Lid of the mower's sealed tub; it also carries the floating outer body. Datum: x forward from the rear axle, y from the middle, z from the ground, in mm.

- Tub: seal and landing at z 179, outline x −122 to 366, y ±135, corners 30 rear, 80 front. Twelve 4.2 screws stand 11 outside it.
- Four rubber buffers at x 17 and 207, y ±94: hexagon plates 25 across flats at z 236.5, M6 studs down. Each pushes 50 N sideways and must not turn.
- The body's switch housing, 57 across, hangs at x 112 down to z 263. Stop it after 12 mm any way.
- Two sensors, 8 across, sit inside at x 112, y ±20, within 6 of magnets at z 256.
- A console, 64 × 160, sits on a 70° slope from x −122, z 184. Its cables, four screws and the terminals of its main switch, which reach 8 below the slope, pass through.
- Two 10 mm sockets and a vent go in the roof.
- A radio module hangs inside at x 268 from two 2.9 screws at y ±31. One more such screw, at x 123, holds each sensor's lug. All four seat at z 241.

Motor leads inside reach z 242. Rain must run off.

One moulding in glass-filled polypropylene does all this, with 3 mm walls and sides leaning 5° so that it leaves the core. The roof lies at z 254. That puts the sensors, pressed against its inside at 251, 5 mm from the magnets.

The buffers stand lower, in four bays cut into the shoulders. The bays open outward, so water drains. Two cheeks beside each hexagon plate keep it from turning, and an O-ring seat surrounds each stud hole. Ribs 2 mm thick under the roof run along and across the buffer lines.

A fence of about 40.5 mm radius surrounds the switch housing, whose radius is 28.5, and so ends its travel at 12 mm. It is split into four bows with 14 mm gaps, which let rain out and the switch's lead through.

The holes in the 70° slope lie across the mould's draw, so they are drilled afterwards.

CAD program (FreeCAD, mm):

```python
"""Inner cover."""

import math
import FreeCAD as App
import Part
from FreeCAD import Vector

WALL = 3
DRAFT = 1
COVE = 1.5
MOUNT_REAR_X, MOUNT_FRONT_X, MOUNT_Y = 17, 207, 94
FLOAT = 12
STOP_X = 112
BUMP_Y = 20
BUMP_LUG = 11
CARRIER_R = 28.5
FENCE_TOP = 270
FENCE_GAP = 14
MOUNT_D = 25
MOUNT_H = 40
MOUNT_PLATE = 3
MOUNT_TOP = 276.5
MOUNT_FOOT, MOUNT_BAY_R, CHEEK = MOUNT_TOP - MOUNT_H, 22, (16, 2.4)  # a cheek lies against a flat of its plate: length, thickness
TUB_REAR, TUB_FRONT, TUB_Y, TUB_REAR_R, TUB_FRONT_R = -122, 366, 135, 30, 80
FLANGE = 16
COVER_Z, COVER_TOP, COVER_DRAFT, COVER_CHAMFER = 179, 254, 5, [(366, 205), (305, 254)]
SOCKET_HOLE = 10.2  # for what is panel-mounted on M10 x 0.75
SMALL_RING_SEAT = (10, 1.2)
COVER_SCREWS = [(x, s * (TUB_Y + 11)) for x in (-62, 75, 180, 284) for s in (1, -1)] + [(x, s * y) for x, y in ((TUB_REAR - 11, 95), (TUB_FRONT + 11, 45)) for s in (1, -1)]
STOP_LEAD_X = 50
CHARGE_LEAD_X = -8
VENT_X = -70
RADIO_X = 268
RADIO_EARS = 31
CONSOLE_FOOT = (TUB_REAR, 184)
CONSOLE_SLOPE = 70
CONSOLE_SCREWS = [(x, y) for x in (10, 54) for y in (-71, 71)]
SCREEN_AT = (32, 20)
SWITCH_AT = (42, -49)
RAIN_AT = (16, -49)


def tan(degrees):
    return math.tan(math.radians(degrees))


def outline(points, z=0):
    """A level wire of straight lines; a point's third number rounds its corner."""
    corners = []
    for before, here, after in zip(points[-1:] + points[:-1], points, points[1:] + points[:1]):
        corner = Vector(here[0], here[1], z)
        if len(here) < 3:
            corners.append((corner, None, corner))
            continue
        radius = here[2]
        u = (Vector(before[0], before[1], z) - corner).normalize()
        v = (Vector(after[0], after[1], z) - corner).normalize()
        half = u.getAngle(v) / 2
        reach = radius / math.tan(half)
        middle = corner + (u + v).normalize() * (radius / math.sin(half) - radius)
        corners.append((corner + u * reach, middle, corner + v * reach))
    edges = []
    for k, (start, middle, end) in enumerate(corners):
        edges.append(Part.LineSegment(corners[k - 1][2], start).toShape())
        if middle is not None:
            edges.append(Part.Arc(start, middle, end).toShape())
    return Part.Wire(edges)


def section(profile):
    """An upright face in the XZ plane, from (x, z) points."""
    return Part.Face(outline(profile)).rotated(Vector(0, 0, 0), Vector(1, 0, 0), 90)


def turned(profile, at=(0, 0, 0)):
    """A half section of (radius, z) points, revolved about z."""
    return section(profile).revolve(Vector(0, 0, 0), Vector(0, 0, 1), 360).translated(Vector(*at))


def cone(d, z0, z1, draft=0, at=(0, 0)):
    """A round pin or boss, d across at z0, that narrows toward z1."""
    height = abs(z1 - z0)
    foot, way = Vector(at[0], at[1], z0), Vector(0, 0, 1 if z1 > z0 else -1)
    if draft == 0:
        return Part.makeCylinder(d / 2, height, foot, way)
    return Part.makeCone(d / 2, d / 2 - height * tan(draft), height, foot, way)


def inset(points, by):
    """The corners of an anticlockwise outline whose sides have moved inward."""
    corners = []
    for before, here, after in zip(points[-1:] + points[:-1], points, points[1:] + points[:1]):
        u = Vector(here[0] - before[0], here[1] - before[1], 0).normalize()
        v = Vector(after[0] - here[0], after[1] - here[1], 0).normalize()
        step = Vector(-u.y - v.y, u.x + v.x, 0) * (by / (1 + u.dot(v)))
        corners.append((here[0] + step.x, here[1] + step.y))
    return corners


def tapered(points, z0, z1, draft=DRAFT):
    """An anticlockwise outline at z0, whose walls lean in toward z1."""
    top = inset(points, abs(z1 - z0) * tan(draft))
    rings = [[Vector(x, y, z0) for x, y in points], [Vector(x, y, z1) for x, y in top]]
    sides = [[rings[0][k - 1], rings[0][k], rings[1][k], rings[1][k - 1]] for k in range(len(points))]
    faces = [Part.Face(Part.makePolygon(ring + ring[:1])) for ring in [*sides, rings[0][::-1], rings[1]]]
    return Part.Solid(Part.Shell(faces))


def rib(a, b, thick, z0, z1, draft=0.6):
    """A wall from a to b, of that thickness at its root z0."""
    along = Vector(b[0] - a[0], b[1] - a[1], 0).normalize()
    across = Vector(-along.y, along.x, 0) * (thick / 2)
    return tapered([(p[0] + across.x * s, p[1] + across.y * s) for p, s in ((a, -1), (b, -1), (b, 1), (a, 1))], z0, z1, draft)


def both_sides(shape):
    return [shape, shape.mirror(Vector(0, 0, 0), Vector(0, 1, 0))]


def edges_at(shape, z):
    """The edges that lie level at that height."""
    return [edge for edge in shape.Edges if all(abs(point.z - z) < 0.01 for point in edge.discretize(4))]


def creases(shape, but_at):
    """The sharp edges of a solid, but for those that lie level at one height."""
    level, sharp = edges_at(shape, but_at), []
    for edge in shape.Edges:
        if any(edge.isSame(other) for other in level):
            continue
        faces = [face for face in shape.Faces if any(edge.isSame(other) for other in face.Edges)]
        middle = edge.discretize(3)[1]
        first, last = (face.normalAt(*face.Surface.parameter(middle)) for face in (faces[0], faces[-1]))
        if first.cross(last).Length > math.sin(math.radians(45)):
            sharp.append(edge)
    return sharp


def pocket_core(solid, radius, mouth):
    """What is cut out for a pocket that opens at the height mouth, with round corners."""
    return solid.makeFillet(radius, creases(solid, mouth))


MOUNTS = [(x, s * MOUNT_Y) for x in (MOUNT_REAR_X, MOUNT_FRONT_X) for s in (1, -1)]
CONSOLE_SEAT = App.Placement(Vector(CONSOLE_FOOT[0], 0, CONSOLE_FOOT[1]), App.Rotation(Vector(0, 1, 0), -CONSOLE_SLOPE)) * App.Placement(Vector(3, 0, 0), App.Rotation())
RADIO_SCREWS, SENSOR_SCREWS = ([(x, s * y) for s in (1, -1)] for x, y in ((RADIO_X, RADIO_EARS), (STOP_X + BUMP_LUG, BUMP_Y)))


def tub_slab(grow, z0, z1, draft=0):
    """The tub's outline, grown all round at z0, and drawn to z1."""
    def plan(by, z):
        rear, front, side = TUB_REAR - by, TUB_FRONT + by, TUB_Y + by
        return outline([(rear, -side, TUB_REAR_R + by), (front, -side, TUB_FRONT_R + by), (front, side, TUB_FRONT_R + by), (rear, side, TUB_REAR_R + by)], z)

    return Part.makeLoft([plan(grow, z0), plan(grow - (z1 - z0) * tan(draft), z1)], True, True)


def flange_root(shape, z):
    """The edges in which a flange's face at z meets its wall."""
    face = [face for face in shape.Faces if isinstance(face.Surface, Part.Plane) and abs(face.Surface.Axis.z) > 0.9999 and abs(face.CenterOfMass.z - z) < 0.01][0]
    return [wire for wire in face.Wires if not wire.isSame(face.OuterWire)][0].Edges


def mount_bay(x, depth):
    """The step in the cover's left shoulder that a shell mount stands on; it drains outward."""
    near, far = MOUNT_Y, 2 * TUB_Y - MOUNT_Y

    def slot(r, z):
        return Part.Wire([
            Part.Arc(Vector(x - r, near, z), Vector(x, near - r, z), Vector(x + r, near, z)).toShape(),
            Part.LineSegment(Vector(x + r, near, z), Vector(x + r, far, z)).toShape(),
            Part.Arc(Vector(x + r, far, z), Vector(x, far + r, z), Vector(x - r, far, z)).toShape(),
            Part.LineSegment(Vector(x - r, far, z), Vector(x - r, near, z)).toShape(),
        ])

    foot, radius = MOUNT_FOOT - depth, MOUNT_BAY_R + depth
    bay = Part.makeLoft([slot(radius, foot), slot(radius + 30 * tan(COVER_DRAFT), foot + 30)], True, True)
    return bay.makeFillet(COVE + depth, edges_at(bay, foot))


def float_fence():
    """Four bows round the switch carrier, which end the shell's float; the stop lead and rain pass between them."""
    inner = CARRIER_R + FLOAT - 0.1
    fence = turned([(inner - 2, COVER_TOP), (inner - 2, COVER_TOP - 1), (inner + WALL + 2, COVER_TOP - 1), (inner + WALL + 2, COVER_TOP), (inner + WALL, COVER_TOP, COVE), (inner + WALL - 0.3, FENCE_TOP),
                    (inner + 0.28, FENCE_TOP), (inner, COVER_TOP, COVE)])
    gap = rib((inner - 5, 0), (inner + 8, 0), FENCE_GAP, COVER_TOP, FENCE_TOP + 1, -3)
    fence = fence.cut([gap.rotated(Vector(0, 0, 0), Vector(0, 0, 1), angle) for angle in (45, 135, 225, 315)])
    return fence.translated(Vector(STOP_X, 0, 0))


def cover_form(depth):
    """The inner cover's dome: its outside at depth 0, its room at WALL."""
    (nose_x, nose_z), (brow_x, _) = COVER_CHAMFER
    slope = lambda z: (CONSOLE_FOOT[0] + (z - CONSOLE_FOOT[1]) / tan(CONSOLE_SLOPE), z)
    chin = (2 * nose_x - brow_x, 2 * nose_z - COVER_TOP)
    side = inset([slope(150), (chin[0], 150), chin, (brow_x, COVER_TOP), slope(COVER_TOP)], depth)
    side = side[:3] + [(x, z, 8 - depth) for x, z in side[3:]]
    form = section(side).translated(Vector(0, -200, 0)).extrude(Vector(0, 400, 0))
    form = form.common(tub_slab(-depth, COVER_Z, COVER_TOP + 5, COVER_DRAFT)).removeSplitter()
    form = form.cut([bay for x in (MOUNT_REAR_X, MOUNT_FRONT_X) for bay in both_sides(mount_bay(x, depth))]).removeSplitter()
    return form.makeFillet(COVE + WALL - depth, creases(form, COVER_Z))


def console_holes():
    """Drilled square to the slope: four screws, the screen's cable, the main switch and the rain sensor."""
    return [(at, 3.8) for at in CONSOLE_SCREWS] + [(SCREEN_AT, 16), (SWITCH_AT, 24), (RAIN_AT, 12)]


def ring_seat(z, at):
    return cone(SMALL_RING_SEAT[0], z, z - SMALL_RING_SEAT[1], 0, at)


def cover_blank():
    """The inner cover as it is moulded."""
    roof = COVER_TOP - WALL
    ribs = [rib((TUB_REAR, y), (330, y), 2, roof + 1, roof - 10) for y in (-MOUNT_Y, MOUNT_Y)] + [rib((x, -TUB_Y), (x, TUB_Y), 2, roof + 1, roof - 10) for x in (-45, MOUNT_REAR_X, 98, MOUNT_FRONT_X)]
    long, thick = CHEEK
    cheeks = [rib((x - long / 2, y + s * (MOUNT_D + thick + 0.4) / 2), (x + long / 2, y + s * (MOUNT_D + thick + 0.4) / 2), thick, MOUNT_FOOT, MOUNT_FOOT + MOUNT_PLATE, DRAFT) for x, y in MOUNTS for s in (1, -1)]
    cover = cover_form(0).fuse(tub_slab(FLANGE + 2.4, COVER_Z - 5, COVER_Z + WALL, DRAFT)).removeSplitter()
    cover = cover.makeFillet(COVE, flange_root(cover, COVER_Z + WALL))
    cover = cover.cut([pocket_core(tub_slab(FLANGE + 0.4, COVER_Z - 5, COVER_Z, DRAFT), 1, COVER_Z - 5), cover_form(WALL)]).removeSplitter()
    rib_room = cover_form(WALL / 2)
    cover = cover.fuse([solid for web in ribs for solid in web.common(rib_room).Solids]).removeSplitter()
    cover = cover.fuse([float_fence(), *cheeks]).removeSplitter()
    sockets = [turned([(4.15, roof), (6.2, roof), (6.1, roof - 8), (4.25, roof - 8)], (STOP_X, s * BUMP_Y, 0)) for s in (1, -1)]  # sockets of the bump sensors
    bosses = [cone(6.6, roof, roof - 10, DRAFT, at) for at in RADIO_SCREWS + SENSOR_SCREWS]
    cover = cover.fuse(sockets + bosses).removeSplitter()
    cover = cover.cut([cone(2.4, roof - 10, roof, 0.5, at) for at in RADIO_SCREWS + SENSOR_SCREWS])
    cover = cover.cut([cone(d, roof, COVER_TOP, 0, (x, 0)) for x, d in ((CHARGE_LEAD_X, SOCKET_HOLE), (VENT_X, 12))])
    cover = cover.cut([hole for at in MOUNTS for hole in (cone(6.4, MOUNT_FOOT - WALL, MOUNT_FOOT, 0, at), ring_seat(MOUNT_FOOT, at))])
    cover = cover.cut([cone(4.5, COVER_Z, COVER_Z + WALL, 0, at) for at in COVER_SCREWS])
    return cover.removeSplitter()


cover = cover_blank()
cover = cover.cut([cone(d, -WALL - 0.5, 1, 0, at).transformed(CONSOLE_SEAT.toMatrix()) for at, d in console_holes()])
cover = cover.cut(cone(SOCKET_HOLE, COVER_TOP - WALL, COVER_TOP, 0, (STOP_LEAD_X, 0)))

result = cover.removeSplitter()
Part.show(result)
```
